This part closes the outboard end of a wheel motor's rotating drum and carries one bearing. Depths are measured inward from the drum's end face.

- Drum: 270 mm outside, bore 248, twelve M4 threads on a 258 mm circle for countersunk screws.
- The band of a press-on tyre passes over the part onto the drum, so the part must stay within the drum's 270 mm.
- Bearing 6206 (62 x 16), from 3 to 19 mm deep. Its outer ring turns with the part and must be held in it. Radial load 1,650 N.
- The fixed axle ends 4 mm deep and must not touch.
- Room inside: 38 mm deep within 75 mm of the axis, 18 mm elsewhere. Outside, up to 20 mm from the drum's end.
- Rain must stay out for years, yet service must be able to pull the part off a tight fit.
- Light: it counts toward a vehicle mass limit. 240 a year.

Weight and quantity point to A356, sand cast and then turned: 240 a year pays for a pattern but hardly for a die.

A 9 mm flange takes the screws. Its spigot centres in the 248 bore with 0.1 mm play and carries an O-ring groove. Since the axle stops short, the middle stays closed and needs no shaft seal. Between flange and hub the web is only 6 mm, stiffened by six ribs about 7 mm wide, with 3 degrees of draft.

The hub is 86 mm across, which leaves 12 mm round the bearing. The ring is pressed against a shoulder and held by a circlip, with a lip of metal beyond the groove. The press is only 0.02 mm, and the aluminium seat outgrows the steel ring by about 0.0006 mm per degree, so it is gone some 35 degrees above room temperature. The ring is therefore also set in retaining compound, since a circlip would not stop it creeping round in a warm seat. A 46 mm recess under the bearing keeps its standing inner ring and the axle's end clear.

Outside, a 54 mm boss, 8 mm high, gives the chuck a grip for turning spigot and bearing seat together. Three holes between the screws take M5 jacking screws that push on the drum's end.

CAD program (build123d, mm):

```python
"""Outer cover."""

import math
from build123d import *

DRUM_D = 270
COVER_T = 9
COVER_D = DRUM_D - 0.6  # the tyre's band passes over the covers
DRUM_BORE = 248
COVER_SCREWS = 12
COVER_PCD = 258
COVER_SINK_D = 9
JACK_HOLES, JACK_D = 3, 5  # M5 screws in them push the outer cover off
PILOT_PLAY = 0.1  # of the cover in the drum
SPIGOT_END = 17
O_GLAND = 1.6
O_GROOVE_Z = 11.5
O_GROOVE_W = 2.65
RIBS, RIB_W, WEB_T, POCKET_R, CAST_DRAFT = 6, 7, 6, 115, 3
OUTER_HUB_R = 46
OUTER_HUB_H = 36
NOSE_D, NOSE_H = 54, 8  # the boss by which the outer cover is gripped
RECESS_D, RECESS_Z = 46, 7
OUTER_BEARING, OUTER_SEAT_Z = (30, 62, 16), 12  # 6206
OUTER_GROOVE_W = 2.15
OUTER_GROOVE_D = 65
BEARING_PRESS = 0.02
OUTER_GROOVE_Z = OUTER_SEAT_Z + OUTER_BEARING[2]


def polar(r, angle):
    return r * math.cos(math.radians(angle)), r * math.sin(math.radians(angle))


def circle_of(pcd, count, start=0):
    return [polar(pcd / 2, start + 360 * k / count) for k in range(count)]


COVER_HOLES = circle_of(COVER_PCD, COVER_SCREWS, 15)
JACK_SPOTS = circle_of(COVER_PCD, JACK_HOLES)


def half_section(*corners):
    """Section of a turned piece through corners (r, z), or (r, z, chamfer)."""
    points = []
    for before, corner, after in zip(corners[-1:] + corners[:-1], corners, corners[1:] + corners[:1]):
        here = Vector(corner[:2])
        points += [here + (Vector(other[:2]) - here).normalized() * corner[2] for other in (before, after)] if len(corner) > 2 else [here]
    with BuildSketch(Plane.XZ) as section:
        Polygon(*[(p.X, p.Y) for p in points], align=None)
    return section.sketch


def ring_section(bore, outside, start, end, edge=0):
    """Section of a plain ring, with all four edges chamfered if edge is given."""
    broken = (edge,) if edge else ()
    return half_section(*[(d / 2, z, *broken) for d, z in ((bore, start), (outside, start), (outside, end), (bore, end))])


def between_spokes(inner, outer, count, spoke_w, corner):
    """The opening between two spokes, about +x."""
    apex = spoke_w / 2 / math.sin(math.pi / count)
    with BuildSketch() as opening:
        Circle(outer)
        Circle(inner, mode=Mode.SUBTRACT)
        with Locations((apex, 0)):
            Polygon((0, 0), polar(2 * outer, -180 / count), polar(2 * outer, 180 / count), align=None, mode=Mode.INTERSECT)
        fillet(opening.vertices(), corner)
    return opening.sketch


def cover_pockets(hub_r):
    """The cast pockets between a cover's ribs."""
    with BuildPart() as pocket:
        with BuildSketch(Plane.XY.offset(WEB_T)):
            add(between_spokes(hub_r + 1, POCKET_R, RIBS, RIB_W + 1, 8))
        extrude(amount=SPIGOT_END, taper=-CAST_DRAFT)
        fillet(pocket.edges().group_by(Axis.Z)[0], 3)
    with BuildPart() as pockets:
        with PolarLocations(0, RIBS):
            add(pocket.part)
    return pockets.part


def cover_rim(bore):
    """Flange, spigot and O-ring groove of the cover for that bore of the drum; z = 0 is the outer face."""
    spigot, root = (bore - PILOT_PLAY) / 2, bore / 2 - O_GLAND
    return ((COVER_D / 2, 0, 0.5), (COVER_D / 2, COVER_T, 0.5), (spigot, COVER_T), (spigot, O_GROOVE_Z), (root, O_GROOVE_Z),
            (root, O_GROOVE_Z + O_GROOVE_W), (spigot, O_GROOVE_Z + O_GROOVE_W), (spigot, SPIGOT_END, 0.8))


def cover_recess():
    """The cast recess under the outer bearing."""
    with BuildPart() as recess:
        with BuildSketch(Plane.XY.offset(RECESS_Z)):
            Circle(RECESS_D / 2)
        extrude(amount=OUTER_HUB_H, taper=-CAST_DRAFT)
        fillet(recess.edges().sort_by(Axis.Z)[0], 3)
    return recess.part


seat, hub = (OUTER_BEARING[1] - BEARING_PRESS) / 2, OUTER_HUB_R - 3
with BuildPart() as cover:
    revolve(half_section(
        (0, -NOSE_H), (NOSE_D / 2, -NOSE_H, 1.5), (NOSE_D / 2, 0), *cover_rim(DRUM_BORE),
        (hub, SPIGOT_END), (hub, OUTER_HUB_H, 1), (seat, OUTER_HUB_H, 0.8), (seat, OUTER_SEAT_Z), (0, OUTER_SEAT_Z)), Axis.Z)
    revolve(ring_section(RECESS_D, OUTER_GROOVE_D, OUTER_GROOVE_Z, OUTER_GROOVE_Z + OUTER_GROOVE_W), Axis.Z, mode=Mode.SUBTRACT)
    add(cover_recess(), mode=Mode.SUBTRACT)
    add(cover_pockets(OUTER_HUB_R), mode=Mode.SUBTRACT)
    with Locations(*[Location((x, y, 0), (180, 0, 0)) for x, y in COVER_HOLES]):
        CounterSinkHole(4.5 / 2, COVER_SINK_D / 2, counter_sink_angle=90)
    with Locations(*JACK_SPOTS):
        Hole(JACK_D / 2)

result = cover.part
```
